This cap closes the lower end of a pressure hull and carries an oil-filled bellows outside. Datum: the tube's lower face, z up, sizes in mm.

- Tube: 173 outside, seal seat 154 H8 from z = 19 to 40. Three M6 lock screws at z = 9, azimuths -25, 95, 215, tips at radius 74.4. Key pin of 3 at radius 81.7, azimuth 105.
- Inside: four M5 studs, 16 long, radius 63, z = 37, every quarter turn from 45 degrees. Oil fitting M10 x 1 on the axis, seated at z = -14.
- Guard: bore 152, ends at z = -26, M5 screws at z = -36, every quarter turn from 52 degrees.
- Bellows: neck 100 across, ending at z = -72; a plug M86 x 2 screws into it.
- At z = -44, radius 64: connector 7/16-20 UNF at -85 degrees, M5 anode at 180.

Sea at 200 bar, 470 kN on the end, five years. 60 a year.

The sea's 470 kN and five years of salt water call for one solid piece of 6061-T6, turned, then drilled and milled, and hard anodised. The anode's M5 thread is masked from the anodising: the oxide insulates, and the anode protects the cap only through bare metal.

The load goes through the shoulder at z = 0, at about 120 MPa. The spigot above it locates, seals and takes the lock screws and studs. It is 37 long, with two grooves for 3.53 mm O-rings, squeezed 21%.

A well of 115 mm diameter lightens the inside and gives the oil fitting its seat. The floor under it is 32 thick. Even with a freely turning edge it sees 1.24 × 20 × (57.5/32)² = 80 MPa, and about twice that at the central oil way.

The connector's way runs up through the thick wall outside the well, so it does not weaken the floor. A bead 0.6 high on the neck, with the clamp behind it, keeps the bellows' cuff from slipping off. Two notches in the shoulder let levers draw the cap off its seals.

The part in build123d (millimetres):

```python
"""Bottom cap."""

import math
from collections import namedtuple
from build123d import *

BASE = (Align.CENTER, Align.CENTER, Align.MIN)
CUT = Mode.SUBTRACT
UP, DOWN = (0, 0, 1), (0, 0, -1)
PITCH = {2.5: 0.45, 3: 0.5, 4: 0.7, 5: 0.8, 6: 1}
DRILL_POINT = 0.3  # of the diameter, at 118 degrees
HULL_R = 86.5
SEAT_R = 77
MOUTH_R = 78
GUARD_H, CAP_RIM = 240, 26
Z_FOOT = GUARD_H + CAP_RIM
SPIGOT_L, PILOT_R, PLUG_R = 37, MOUTH_R - 0.1, SEAT_R - 0.08
GROOVE_R = 74.2
GROOVE_W = 4.8
GROOVES = (20.5, 28)
LOCK_AZ, LOCK_AT, LOCK_L, LOCK_POCKET_D = (-25, 95, 215), 9, 12, 6.5  # flush set screws keep each tube on its spigot, outside the seals
LOCK_TIP_R = HULL_R - 0.1 - LOCK_L
KEY_AZ, KEY_R, KEY_PIN_D, KEY_PIN_L = 105, 81.7, 3, 8  # a pin in each shoulder brings the tube's screws over their pockets
PRY_AZ, PRY_R, PRY_W, PRY_H = (LOCK_AZ[2] - 180, LOCK_AZ[2]), 78.5, 12, 3  # two levers draw the cap off its seals
WELL_R, WELL_DEPTH = 57.5, 14  # hollow of the bottom cap
UNF, UNF_PITCH, UNF_L = 11.11, 1.27, 11  # 7/16-20 UNF stem of a wet-mate bulkhead connector
OIL_PORT, OIL_STUD_L = 10, 7  # M10 x 1 oil ports
ANODE_H = 20
ANODE_SCREW_L = 30
FOOT_ANODE_AZ = 180
FOOT_ANODE_R = 64
GUARD_R = 80
GUARD_WALL = 4
GUARD_BORE_R = GUARD_R - GUARD_WALL
GUARD_SEAT_L, GUARD_SCREW_Z, GUARD_SCREW_AZ = 18, 230, (-38, 52, 142, 232)
NECK_R, NECK_L = 50, 28
BEAD_AT, BEAD_H = 4.5, 0.6  # a bead on each neck, over which the cuff is stretched, with the clamp behind it
FEED_AZ = -85
FEED_R = 64
PILLAR_R = 63
PILLAR_AZ = (45, 135, 225, 315)
STUD_L = 16


def polar(az, r, z=0):
    return Vector(r * math.cos(math.radians(az)), r * math.sin(math.radians(az)), z)


def facing(at, way):
    return Plane(at, z_dir=way).location


def half_section(points):
    """The face within points (radius, height), to be revolved about z."""
    with BuildSketch(Plane.XZ) as section:
        Polygon(*points, align=None)
    return section.sketch


Bore = namedtuple("Bore", "at along d depth end ream tap pitch tap_depth", defaults=("point", 0, 0, 0, 0))


def through(at, along, d, depth):
    return Bore(Vector(at), Vector(along), d, depth, "through")


def blind(at, along, d, depth, end="point", ream=0):
    return Bore(Vector(at), Vector(along), d, depth, end, ream)


def tapped(at, along, size, length, pitch=None, depth=None, end="point"):
    pitch = pitch or PITCH[size]
    depth = length if end == "through" else depth or round(length + 3 * pitch, 1)
    return Bore(Vector(at), Vector(along), round((size - pitch) * 20) / 20, depth, end, 0, size, pitch, length)


def drill(holes):
    """Cuts a table of holes into the part that is being built."""
    for hole in holes:
        with Locations(facing(hole.at, hole.along)):
            Cylinder(hole.d / 2, hole.depth, align=BASE, mode=CUT)
            if hole.tap:
                Cylinder(hole.tap / 2, hole.tap_depth, align=BASE, mode=CUT)
            if hole.end == "point":
                with Locations((0, 0, hole.depth)):
                    Cone(hole.d / 2, 0, DRILL_POINT * hole.d, align=BASE, mode=CUT)


def anode_tap(at, along):
    return tapped(at, along, 5, ANODE_SCREW_L - ANODE_H + 2)


def spigot(shoulder, way):
    """Pilot, two seal grooves and lead-in, from the shoulder outward."""
    steps = [(PILOT_R, 0), (PILOT_R, 13.5), (PLUG_R, 15.5)]
    for at in GROOVES:
        steps += [(PLUG_R, at), (GROOVE_R, at), (GROOVE_R, at + GROOVE_W), (PLUG_R, at + GROOVE_W)]
    steps += [(PLUG_R, SPIGOT_L - 2), (PLUG_R - 0.7, SPIGOT_L)]
    return [(r, shoulder + way * depth) for r, depth in steps]


def spigot_holes(shoulder, way):
    """Pockets for the lock screws, and the seat of the key pin."""
    pockets = [blind(polar(az, PILOT_R, shoulder + way * LOCK_AT), -polar(az, 1), LOCK_POCKET_D, PILOT_R - LOCK_TIP_R, "flat") for az in LOCK_AZ]
    return pockets + [blind(polar(KEY_AZ, KEY_R, shoulder), (0, 0, -way), KEY_PIN_D - 0.02, KEY_PIN_L / 2 + 0.7, ream=KEY_PIN_L / 2 + 0.1)]


def pry_notches(shoulder):
    """Two notches in a shoulder, open to the outside."""
    with BuildSketch(Plane.XY.offset(shoulder)) as notches:
        with Locations([Rot(0, 0, az) * Pos(PRY_R, 0) for az in PRY_AZ]):
            RectangleRounded(PRY_W + 4, PRY_W, 4.2, align=(Align.MIN, Align.CENTER))
    return notches.sketch


def neck(r, end, way):
    """A neck for a bellows' cuff, from its end on: lead-in and bead."""
    steps = [(r - 1, 0), (r + BEAD_H, BEAD_AT - 1), (r + BEAD_H, BEAD_AT), (r, BEAD_AT)]
    return [(x, end + way * depth) for x, depth in steps]


CAP_UNDERSIDE = -CAP_RIM - GUARD_SEAT_L
NECK_END, NECK_FLOOR, NECK_BORE_R = CAP_UNDERSIDE - NECK_L, CAP_UNDERSIDE - 2, NECK_R - 7
CORE_THREAD_L = 14
NECK_BORE = [(NECK_BORE_R, 0), (NECK_BORE_R, CORE_THREAD_L), (NECK_BORE_R + 0.2, CORE_THREAD_L), (NECK_BORE_R + 0.2, CORE_THREAD_L + 5), (NECK_BORE_R - 1, CORE_THREAD_L + 5)]
BOTTOM_CAP_PROFILE = [(0, NECK_FLOOR), (NECK_BORE_R - 1, NECK_FLOOR), *[(r, NECK_END + depth) for r, depth in NECK_BORE[::-1]], *neck(NECK_R, NECK_END, 1), (NECK_R, CAP_UNDERSIDE),
                      (GUARD_BORE_R - 0.8, CAP_UNDERSIDE), (GUARD_BORE_R - 0.2, CAP_UNDERSIDE + 1), (GUARD_BORE_R - 0.2, -CAP_RIM),
                      (HULL_R - 0.5, -CAP_RIM), (HULL_R, 0.5 - CAP_RIM), (HULL_R, -0.3), (HULL_R - 0.3, 0),
                      *spigot(0, 1), (WELL_R + 0.5, SPIGOT_L), (WELL_R, SPIGOT_L - 0.5), (WELL_R, -WELL_DEPTH), (0, -WELL_DEPTH)]
BOTTOM_CAP_INNER = [*[tapped(polar(az, PILLAR_R, SPIGOT_L), DOWN, 5, STUD_L + 2) for az in PILLAR_AZ],
                    tapped((0, 0, -WELL_DEPTH), DOWN, OIL_PORT, OIL_STUD_L + 1.5, pitch=1),
                    through((0, 0, -WELL_DEPTH), DOWN, 4, -WELL_DEPTH - NECK_FLOOR)]
BOTTOM_CAP_OUTER = [tapped(polar(FEED_AZ, FEED_R, CAP_UNDERSIDE), UP, UNF, UNF_L + 2, pitch=UNF_PITCH),
                    through(polar(FEED_AZ, FEED_R, CAP_UNDERSIDE), UP, 8, SPIGOT_L - CAP_UNDERSIDE),
                    anode_tap(polar(FOOT_ANODE_AZ, FOOT_ANODE_R, CAP_UNDERSIDE), UP)]
BOTTOM_CAP_RADIAL = spigot_holes(0, 1) + [tapped(polar(az, GUARD_BORE_R - 0.2, GUARD_SCREW_Z - Z_FOOT), -polar(az, 1), 5, 10) for az in GUARD_SCREW_AZ]

with BuildPart() as cap:
    revolve(half_section(BOTTOM_CAP_PROFILE), Axis.Z)
    extrude(pry_notches(0), -PRY_H, mode=CUT)
    drill(BOTTOM_CAP_INNER + BOTTOM_CAP_OUTER + BOTTOM_CAP_RADIAL)

result = cap.part
```
